At the top of an isolator leg, a short coupling joins the length adjuster to an elastic pivot. It is also where the leg is uncoupled for exchange. Distances run down from the pivot's end face.

- Pivot: Ø16 end face with an M5 × 0.8 thread, 8 mm deep, tightened to 2.5 N m.
- Adjuster: an M8 × 0.75 stud on the same axis, whose end lies 10 mm from the datum.
- A thin M8 nut locks the coupling from below; its upper face lies at 17 mm.
- For exchange, the coupling must come off the pivot by running down the stud, while pivot and stud stay in place.
- It needs a grip for a spanner.
- Loads: 1.9 kN push in a knock, 390 N pull.
- Indoor use, 12 a year.

The exchange sets the depth of the thread. The stud enters 7 mm, and an M5 tip 6 mm long must back out of the pivot, so the M8 × 0.75 thread is 13 mm deep. The drilling goes to 14.2 mm and leaves a 2.8 mm floor under the tip.

The tip is turned on the body, so no separate stud can come loose. Its relief, 1.5 mm long, lets the shoulder seat on the pivot. There the diameter is 3.88 mm: 2.5 N m pulls with about 2.5 kN, or 211 MPa, and the 390 N pull alone would be 33 MPa. Cold-drawn 303 carries that, turns well and does not rust.

The body is 12.7 mm bar, 17 mm long. Two flats 11 mm apart and 7.5 mm long at the open end take the spanner and leave 1.5 mm of wall beside the thread.

The part in FreeCAD (millimetres):

```python
"""Upper fitting. Z runs up from its open end, which lies 17 mm below the pivot's end face."""

import FreeCAD as App
import Part
from FreeCAD import Vector

EDGE = 0.4  # chamfer on turned edges
PITCH = {3: 0.5, 5: 0.8, 6: 1, 8: 1.25}
STEM_THREAD = 5  # of the tip, which screws into the pivot
ROD_RELIEF = 1.5
FITTING_D, FITTING_BODY_L = 12.7, 17
FITTING_FLATS, FITTING_FLATS_L, FITTING_TAP_L, FITTING_BORE_L, FITTING_TIP_L = 11, 7.5, 13, 14.2, 6
ADJUSTER_D = 8
FINE = 0.75


def root_d(d, pitch):
    """The diameter of a thread's relief."""
    return d - 1.4 * pitch


tip = FITTING_BODY_L + FITTING_TIP_L
relief_r = root_d(STEM_THREAD, PITCH[STEM_THREAD]) / 2
bore_r = (ADJUSTER_D - FINE) / 2

# Half section as (radius, z), from the tip down the outside and up the bore
section = [
    (0, tip),
    (STEM_THREAD / 2 - 1.5 * EDGE, tip),
    (STEM_THREAD / 2, tip - 1.5 * EDGE),
    (STEM_THREAD / 2, FITTING_BODY_L + ROD_RELIEF),
    (relief_r, FITTING_BODY_L + ROD_RELIEF),
    (relief_r, FITTING_BODY_L),
    (FITTING_D / 2 - EDGE, FITTING_BODY_L),
    (FITTING_D / 2, FITTING_BODY_L - EDGE),
    (FITTING_D / 2, EDGE),
    (FITTING_D / 2 - EDGE, 0),
    (ADJUSTER_D / 2, 0),
    (ADJUSTER_D / 2, FITTING_TAP_L),
    (bore_r, FITTING_TAP_L),
    (bore_r, FITTING_BORE_L),
    (0, FITTING_BORE_L),
]
points = [Vector(r, 0, z) for r, z in section]
profile = Part.Face(Part.makePolygon(points + points[:1]))
fitting = profile.revolve(Vector(0, 0, 0), Vector(0, 0, 1), 360)

for side in (1, -1):
    x = side * (FITTING_FLATS + FITTING_D) / 2
    fitting = fitting.cut(Part.makeBox(FITTING_D, FITTING_D, FITTING_FLATS_L,
                                       Vector(x - FITTING_D / 2, -FITTING_D / 2, 0)))

result = fitting
Part.show(result)
```
